Each axis of a robot's camera head is turned by a small gearmotor through a toothed belt. This part holds the gearmotor and lets the belt be tightened. Origin on the motor's shaft; x along the belt, z toward the motor.

- Two posts with M3 threads at y ±20 end at z 0; their screws come from the motor's side.
- Gearmotor: 27 mm round, with a centring boss 12 mm in diameter and 2 mm high, and M3 threads at y ±10.5.
- Belt pulley on the shaft: 16 mm hub, its end turning 1.4 mm below z 0.
- Belt pull: 110 N at peak torque, 13 mm below z 0.
- Take-up: 1 mm each way along x.
- Indoors of a sealed head; 300 a year, two per robot.

A flat plate does it: 28 × 52 × 3 mm in 6061, laser-cut, countersunk and tumbled. The 3 mm leave the 2 mm boss fully inside its 12.2 mm hole. With 0.1 mm of play all round, the boss only places the motor roughly; its countersunk screws centre it as they are tightened.

The two post holes are slots, 5.4 × 3.4 mm, lying along the belt. They give the 1 mm each way; once the belt is tight, the screws clamp the plate.

The gearmotor's screws are countersunk from the pulley's side. A button head is 1.65 mm high and reaches in to 7.6 mm from the shaft, so it would rub on the 8 mm radius of the hub, which turns only 1.4 mm away.

The belt's pull twists the plate with about 1.6 N m, shared by its two ends. That is under 15 MPa, so thickness is set by the boss and the countersinks, not by strength.

The model, in build123d:

```python
"""Motor plate."""

from build123d import *

CLEAR = {2.5: 2.9, 3: 3.4, 4: 4.5, 5: 5.5, 6: 6.6, 8: 9}  # clearance holes
DOWN = (Align.CENTER, Align.CENTER, Align.MAX)
SIDES = (-1, 1)  # toward -y and +y
MOTOR_PLATE = (28, 52, 3)
MOTOR_POST_Y = 20
MOTOR_SCREW_Y = 10.5


def countersunk(places, d, depth):
    """Clearance holes for ISO 10642 heads."""
    with BuildPart() as holes:
        with Locations(*places):
            Cylinder(CLEAR[d] / 2, depth, align=DOWN)
            Cone(d / 2, 1.12 * d, 0.62 * d, align=DOWN)
    return holes.part


FLIP = Rot(180, 0, 0)
GEARMOTOR_HOLES = [Pos(0, side * MOTOR_SCREW_Y) * FLIP for side in SIDES]

with BuildPart() as plate:
    with BuildSketch():
        RectangleRounded(*MOTOR_PLATE[:2], 3)
        Circle(6.1, mode=Mode.SUBTRACT)
        with Locations((0, -MOTOR_POST_Y), (0, MOTOR_POST_Y)):  # slots, to tighten the belt
            SlotOverall(CLEAR[3] + 2, CLEAR[3], mode=Mode.SUBTRACT)
    extrude(amount=MOTOR_PLATE[2])
    add(countersunk(GEARMOTOR_HOLES, 3, MOTOR_PLATE[2]), mode=Mode.SUBTRACT)

result = plate.part
```
